The robot's control panel is a door of about 3 kg in a plastic shell, and it swings up 70°. This part fixes its hinge to the shell's inner wall, 3 mm ABS.

Distances are from one point on the wall's inner face, up the wall and inward:
- hinge axis, M8 bolts: 69 up, 71.5 in
- foot of a 110 N gas spring, M5: 95 down, 80 in
- stops for the open door's two heels, M6: 37 up, 70 in

The door's hinge arm is a channel 140 mm wide, with a 1.6 mm washer on each side. The heels press on their stops with a lever of 29 mm about the axis. Someone may lean on the open door with 100 N, 400 mm from the hinge. 300 a year, indoors.

All three points lie 70 to 80 mm off the wall, at the sides of the hinge arm, so a channel with two tall legs suits them. It is one laser-cut blank of 3 mm S235, folded twice and zinced. The legs are 140 + 2 × 1.6 = 143.2 mm apart inside.

Leaning on the door makes 40 N m. On a 29 mm lever that is 1,380 N, shared by two stops, so both legs carry a stop hole. Taking the stop here keeps that force off the gas spring.

At the screws, up to 100 mm further off, the push makes 50 N m and tries to tear the seat off the ABS. Four M6 holes, 110 mm apart across and 70 mm up the wall, bring it down to 50 / 0.07 / 2 = 357 N a screw. The flat web spreads only the push on the wall's inner face. The pull reaches the ABS under the screw heads outside, so each head needs a large M6 washer, 18 mm across: 357 N on 220 mm² is 1.6 MPa.

Each leg widens from the 90 mm web to the hinge and the spring's foot, with round ends about the holes.

The model, in OpenSCAD:

```openscad
// Hinge seat. x runs across the wall, y up it and z inward; z = 0 is the wall's outer face, so the brief's point on the inner face is at z = 3.

$fn = 96;
eps = 0.01;

function polar(radius, angle, centre = [0, 0]) = centre + radius * [cos(angle), sin(angle)];

DRAFT = 3;
WALL = 3;
BAY_Y = 188;
BAY_Z = 700;
DOOR_PIVOT = [110, 765];
DOOR_SWING = 70;
HINGE_X = 70;
HINGE_SEAT_T = 3;
HINGE_SEAT_X = HINGE_X + 1.6 + HINGE_SEAT_T;
HINGE_SEAT_SCREWS = [for (x = [-55, 55], v = [-35, 35]) [x, v]];
STRUT_FOOT = [110, 600.5];
HEEL_W = 16;
HEEL_ANGLE = 10;
HEEL_STOP_R = 32;
DOOR_STOP = polar(HEEL_STOP_R, HEEL_ANGLE - DOOR_SWING - asin((HEEL_W / 2 + 5) / HEEL_STOP_R), DOOR_PIVOT);
CLEAR_M6 = 6.6;

// A point of the front view in the seat's y and z; z points into the shell.
function side_view(p) =
    let (dy = p[0] - BAY_Y, dz = p[1] - BAY_Z)
    [cos(DRAFT) * dz - sin(DRAFT) * dy, -cos(DRAFT) * dy - sin(DRAFT) * dz];

pivot = side_view(DOOR_PIVOT);
foot = side_view(STRUT_FOOT);
half = HINGE_SEAT_X;

module disc(d, point) {
    translate(point) circle(d = d);
}

// Area between two walls at x = -side and side, with its lower corners rounded.
module trough(side, bottom, top, radius) {
    hull() {
        for (x = [-1, 1])
            translate([x * (side - radius), bottom + radius]) circle(r = radius);
        translate([-side, bottom + radius]) square([2 * side, top - bottom - radius]);
    }
}

// Section of the folded sheet.
module strip(thickness, radius) {
    difference() {
        trough(half, WALL, WALL + 110, radius + thickness);
        trough(half - thickness, WALL + thickness, WALL + 110 + eps, radius);
    }
}

module side_profile() {
    difference() {
        union() {
            polygon([
                [-45, WALL - eps], [45, WALL - eps], [45, 28],
                pivot + [11, -4], pivot + [0, 11],
                foot + [0, 9], foot + [-7, -5], [-45, 28]
            ]);
            disc(26, pivot);
            disc(22, foot);
        }
        disc(8.2, pivot);
        disc(5.2, foot);
        disc(6.2, side_view(DOOR_STOP));
    }
}

difference() {
    intersection() {
        rotate([90, 0, 0])
            linear_extrude(height = 240, center = true)
                strip(HINGE_SEAT_T, HINGE_SEAT_T);
        rotate([90, 0, 90])
            linear_extrude(height = 2 * (half + eps), center = true)
                side_profile();
    }
    for (p = HINGE_SEAT_SCREWS)
        translate([p[0], p[1], WALL - eps])
            cylinder(d = CLEAR_M6, h = HINGE_SEAT_T + 2 * eps);
}
```
